- Guides a small hydraulic piston in a cast aluminium joint of a sculpture's head, where the casting itself would wear and might leak.
- Datum: the mouth of the hole in the casting; depths are measured inward.
- The piston is a hardened steel pin of 7.96 mm, 48 mm long, with an O-ring in a groove. It moves 21 mm, and the groove travels between 5 and 27 mm deep.
- At full stroke at least half of the piston's length must still lie inside this part.
- The casting can take a hole of up to 14 mm across and 40 mm deep. Oil comes in behind the piston.
- Pressure up to 85 bar; speed up to 60 mm/s, to and fro all day.
- The O-ring goes in from the mouth and must not be nicked.
- Four a year.

A hardened pin that slides all day wants a softer, dense partner, so the liner is turned from phosphor bronze.

The bore is 8 mm, which gives the piston 0.04 mm of play. Pressing the liner into the casting closes the bore by about 0.013 mm, a third of that play, so it is reamed to 8 mm again once it is in. The liner is 30 mm long, and that length comes from the seal: its groove runs from 5 to 27 mm deep, and each end of the bore has a 2 mm lead-in on which it must not run. At full stroke the liner still holds about 27 of the piston's 48 mm.

The lead-ins slope at 14°, so the O-ring is squeezed gradually as it goes in.

Outside it measures 12.03 mm, for a press fit of 0.03 mm in a 12 mm reamed hole. It goes in with retaining compound, which keeps the oil from creeping out between liner and casting. The wall is 2 mm. Even without the casting's support, 85 bar would stress it at the bore by only 8.5 × (12² + 8²) / (12² − 8²) = 22 MPa.

The model, in CadQuery:

```python
"""Piston liner."""

import cadquery as cq

EDGE, SEAL_LEAD = 0.5, 2  # lead-in chamfer of turned pieces; its length where a seal passes, which makes 14 degrees
PLUNGER_D = 8
LINER_D = 12
LINER_L = 30
PRESS = 0.03


def liner():
    """It still holds half of the piston at full stroke."""
    outside = (LINER_D + PRESS) / 2
    inside = PLUNGER_D / 2
    return (
        cq.Workplane("XZ")
        .polyline([
            (outside - EDGE, 0),
            (outside, EDGE),
            (outside, LINER_L - EDGE),
            (outside - EDGE, LINER_L),
            (inside + EDGE, LINER_L),
            (inside, LINER_L - SEAL_LEAD),
            (inside, SEAL_LEAD),
            (inside + EDGE, 0),
        ])
        .close()
        .revolve(360, (0, 0), (0, 1))
    )


result = liner()
```
